Two Peltier modules sit between a heat sink and a metal plate that runs from 0 to 100 °C, and up to 150 °C in a fault. This part seals the space round them against damp air and holds them in place during assembly. Datum: centre of the sink's top face.
- Modules: 40 × 40 × 4 mm, centred at x ±22.5, with solder joints at their two front corners, 17 mm either side of each centre; leads run forward.
- Plate: 90 × 60 mm; its underside lies 4.5 mm above the sink round the modules.
- M3 clamp screws pass through at (±22.5, ±25). The seal must not keep the plate off the modules.
- Room: 112 × 76 mm, less 8 mm bosses at (±52.5, ±34.5), 5.5 mm standoffs at (52.5, ±20) and a thermal cut-out at the left, which reaches in to x = −49.15.
- Needed: 2,000 a year.

A soft seal is wanted, so that the clamp load goes to the modules. I choose closed-cell silicone foam for 200 °C, self-adhesive below, in the stock thickness of 6.35 mm. In the 4.5 mm gap it is squeezed by 29%.

The outline is 96.4 × 66.4 mm, which passes the plate's edge by 3.2 mm all round. Each module gets a window of 40.4 mm, so it is located with 0.2 mm a side. At the front corners of each window a 5 × 5 mm notch makes room for the solder joint, which would otherwise be pressed by the foam.

The foam alone does not seal at the leads. From each notch a lead 1.9 mm thick runs on under the last 8 mm of foam, which bridges it and leaves a channel on either side for damp air. So I have the leads bedded in silicone over those 8 mm when the foam is laid, with a bead under each lead and along both its sides. It is a neutral-cure grade for 200 °C, since the acid from an acetic cure would attack the solder joints close by. The plate is clamped down while the silicone is still soft, so that it doesn't keep the plate off the modules.

Between the windows 4.6 mm of foam remains, and between a window and the 4.6 mm screw holes only about 2.5 mm. Webs that narrow would distort under a steel-rule die, so the part is laser-cut.

The part in FreeCAD (millimetres):

```python
"""Foam frame."""

import FreeCAD as App
import Part
from FreeCAD import Vector


def four(x, y):
    return [(i * x, j * y) for j in (-1, 1) for i in (-1, 1)]


def pairs(x, *ys):
    return [(i * x, y) for y in ys for i in (-1, 1)]


def moved(places, x, y):
    return [(p[0] + x, p[1] + y) for p in places]


PELTIER_X = 22.5
CLAMPS = four(PELTIER_X, 25)
FOAM, FOAM_R, FOAM_T, FOAM_WINDOW, FOAM_HOLE = (96.4, 66.4), 6.2, 6.35, 40.4, 4.6  # 1/4 inch sheet, squeezed to 4.5
LEAD_NOTCH = (5, 5)  # from here to the foam's edge the leads are bedded in silicone


def pegs(places, d, z0, z1):
    """Round pegs from z0 to z1."""
    return [Part.makeCylinder(d / 2, z1 - z0, Vector(x, y, z0)) for x, y in places]


def foam_windows():
    """A window that locates each module, with a notch at each solder joint."""
    h, (w, deep) = FOAM_WINDOW / 2, LEAD_NOTCH
    outline = [(h, h), (-h, h), (-h, -h - deep), (w - h, -h - deep), (w - h, -h), (h - w, -h), (h - w, -h - deep), (h, -h - deep)]
    return [moved(outline, *at) for at in pairs(PELTIER_X, 0)]


foam = Part.makeBox(FOAM[0], FOAM[1], FOAM_T, Vector(-FOAM[0] / 2, -FOAM[1] / 2, 0))
foam = foam.makeFillet(FOAM_R, [e for e in foam.Edges if e.BoundBox.ZLength > FOAM_T / 2])
for window in foam_windows():
    points = [Vector(x, y, 0) for x, y in window]
    face = Part.Face(Part.makePolygon(points + points[:1]))
    foam = foam.cut(face.extrude(Vector(0, 0, FOAM_T)))
foam = foam.cut(pegs(CLAMPS, FOAM_HOLE, 0, FOAM_T))

result = foam
Part.show(result)
```
